This housing holds the drive of a large joint in a welding robot arm and carries the next link on its side. Heights run along the joint's axis from the output seam.

- Drive, fitted from the seam: ring Ø84 with its rear face at 34, on 12 M3 screws, 77 mm circle. Behind it the motor is Ø68 to 64.5, then brake and electronics, within Ø66, to 102. The circuit board, Ø66, goes in from the cap's end.
- An output flange, Ø83.7, turns in the mouth against a 1.5 mm O-ring at 3.5.
- Side link: axis at 62, joint face 56 mm out. Spigot Ø79.96 × 8.5; 16 radial M3 screws, 7.5° to both sides of every 45°, 4.2 mm from the face; 3 mm dowel 37 mm off-centre, square to the joint's axis. Cables pass through. A silicone band, 1 mm thick, lies round the last 8.5 mm and covers the screws.
- Cap at 107: spigot Ø73.5, four M2 on an 83 mm circle.
- Neighbouring skins are Ø89 to Ø90.
- Brake stop 145 N m; IP54; 900 a year.

At 900 a year a simple permanent mould pays, so this is a gravity die casting in A356, machined where parts register. A sand core forms the Ø78 hollow, which is wider than the openings at both its ends.

The barrel is Ø90 with a 6 mm wall. An 8 mm blend leads toward the Ø88 side port, where the brake stop's load turns the corner. The band's seat cuts the blend off 2.5 mm from the barrel and leaves a sharp step, 2.2 mm at most. The port's section there, Ø88 outside and Ø80 inside, takes 145 N m in bending with 7 MPa, and even three times that at the step is little for A356.

From the seam, an 84 mm bore runs to a shoulder at 34. The shoulder is 7 mm thick, enough for the M3 threads, and its 68.4 mm opening passes the motor. The drive's load enters there. So the O-ring groove nearer the seam may thin the wall to 1.85 mm.

The port has an 80 mm bore, 8.5 mm deep, in a 4 mm wall with countersunk screw holes. A 26 × 31 mm window lets the cables through. The mouth is bored to Ø73.8, which leaves a broad rim for the cap's gasket and screws.

The model, in CadQuery:

```python
"""Large housing."""

import cadquery as cq

SCREW_CLEAR = 3.4
SUNK_HEAD = 2.24  # ISO 10642, in diameters
LEAD = 0.5  # lead-in chamfer
BREAK = 0.3
SPIGOT = 8.5
BAND_T = 1
SEAM = 0.5
COUPLING_SCREW = 3
COUPLING_Z = -4.2
DOWEL_HOLE = 3.1
DOWEL_DEPTH = 4
MARK_D, MARK_DEPTH, MARK_Z = 2, 0.6, 6  # zero marks on both sides of each joint's seam
O_RING_Z = 3.5
O_RING_GROOVE = 2
O_RING_ROOM = 1.3
RIM_GAP = 0.15
CASE_FLANGE = 3
SHOULDER = 7
BOARD_D = 66
WINDOW_W, WINDOW_BELOW, WINDOW_ABOVE = 26, 10, 21
CAP_H = 4
GASKET_W = 3.5
MOUTH_L = 3

d, length, blend = 90, 111, 8
port_z, port = 62, 56
coupling = [a + side * 7.5 for a in range(0, 360, 45) for side in (-1, 1)]
screws = 12
gear_d, gear_circle, gear_end = 84, 77, 31

r = d / 2
neck = r - BAND_T  # under the band
pilot = r - 5  # coupling spigot
room_r = r - 6  # cast bore behind the shoulder
throat = r - 12  # inside a coupling
dowel_r = r - 8
gear_r, gear_screw_r = gear_d / 2, gear_circle / 2
rim = gear_r - RIM_GAP  # the O-ring runs on it
case_r = pilot - 6
cap_screw_r = r - 3.5
gasket_r = cap_screw_r - 1.1
mouth = max(gasket_r - GASKET_W, BOARD_D / 2 + 0.4)  # the board passes it
seat = gear_end + CASE_FLANGE
end = length - CAP_H
port_place = cq.Location((port, 0, port_z), (0, 90, 0))
port_axis = cq.Plane(origin=(0, 0, port_z), xDir=(0, 0, -1), normal=(1, 0, 0))


def turned(*corners):
    """A round piece from the corners (r, z) of its half section."""
    return cq.Workplane("XZ").polyline(corners).close().revolve(360, (0, 0, 0), (0, 1, 0))


def barrel(radius, z, height):
    """A cylinder on the z axis, with its seam away from the port."""
    plane = cq.Plane(origin=(0, 0, z), xDir=(-1, 0, 0), normal=(0, 0, 1))
    return cq.Workplane(plane).circle(radius).extrude(height)


def housing_skin():
    """Barrel and side port, blended."""
    side_port = cq.Workplane(port_axis).circle(neck).extrude(port + 10)
    return (
        barrel(r, -10, length + 20)
        .union(side_port)
        .edges()
        .filter(lambda e: e.geomType() not in ("CIRCLE", "LINE"))
        .fillet(blend)
    )


def port_room():
    """The hollow of the side port, and the cable window through the barrel's wall"""
    window = (
        cq.Workplane("YZ", origin=(case_r - 4, 0, port_z + (WINDOW_ABOVE - WINDOW_BELOW) / 2))
        .rect(WINDOW_W, WINDOW_ABOVE + WINDOW_BELOW)
        .extrude(port - case_r + 4)
        .edges("|X")
        .fillet(6)
    )
    return (
        cq.Workplane(port_axis)
        .circle(throat)
        .extrude(port)
        .cut(barrel(r - 1, 0, length))
        .union(window)
    )


def socket_features(body, place):
    """The female half of a coupling, whose end face lies at place."""
    bore = turned((0, -SPIGOT), (pilot, -SPIGOT), (pilot, -LEAD), (pilot + 2 * LEAD, LEAD), (0, LEAD))
    band = turned((neck, -SPIGOT), (r + 5, -SPIGOT), (r + 5, LEAD), (neck, LEAD))
    dowel = cq.Workplane("XY", origin=(0, dowel_r, -SPIGOT)).circle(DOWEL_HOLE / 2).extrude(-DOWEL_DEPTH)

    head = SUNK_HEAD * COUPLING_SCREW / 2
    top = neck - 0.1
    bottom = top - (neck - pilot + 1)
    screw = (
        cq.Workplane("XY", origin=(0, 0, COUPLING_Z))
        .polyline([
            (bottom, 0),
            (bottom, SCREW_CLEAR / 2),
            (top - head + SCREW_CLEAR / 2, SCREW_CLEAR / 2),
            (top + BREAK, head + BREAK),
            (top + BREAK, 0),
        ])
        .close()
        .revolve(360, (0, 0, 0), (1, 0, 0))
    )
    sunk_holes = [screw.rotate((0, 0, 0), (0, 0, 1), a) for a in coupling]

    for tool in [bore, band, *sunk_holes, dowel]:
        body = body.cut(cq.Workplane(obj=tool.val().moved(place)))
    return body


# skin, trimmed at the seam, the cap and the port's end face
part = housing_skin().intersect(
    cq.Workplane("XY", origin=(-2 * r, 0, SEAM))
    .box(port + 2 * r, 4 * r, end - SEAM, centered=(False, True, False))
)

# reducer seat, shoulder and mouth
part = part.cut(turned(
    (0, 0),
    (gear_r + 2 * LEAD, 0),
    (gear_r, SEAM + LEAD),
    (gear_r, seat),
    (case_r + 0.2, seat),
    (case_r + 0.2, seat + SHOULDER),
    (room_r - 1, seat + SHOULDER),
    (room_r, seat + SHOULDER + 1),
    (room_r, end - MOUTH_L - room_r + mouth),
    (mouth, end - MOUTH_L),
    (mouth, length),
    (0, length),
))

# O-ring groove
part = part.cut(
    cq.Workplane("XY", origin=(0, 0, O_RING_Z - O_RING_GROOVE / 2))
    .circle(rim + O_RING_ROOM)
    .extrude(O_RING_GROOVE)
)

part = part.cut(port_room())
part = socket_features(part, port_place)

# zero marks
mark = (
    cq.Workplane("YZ", origin=(r - MARK_DEPTH, 0, MARK_Z))
    .circle(MARK_D / 2)
    .extrude(MARK_DEPTH + LEAD)
)
part = part.cut(mark).cut(mark.mirror("YZ"))

# reducer screws
part = part.cut(
    cq.Workplane("XY", origin=(0, 0, seat))
    .polarArray(gear_screw_r, 180 / screws, 360, screws)
    .circle(3 / 2)
    .extrude(SHOULDER + 2)
)

# cap screws
part = part.cut(
    cq.Workplane("XY", origin=(0, 0, end))
    .polarArray(cap_screw_r, 45, 360, 4)
    .circle(2 / 2)
    .extrude(-6)
)

result = part
```
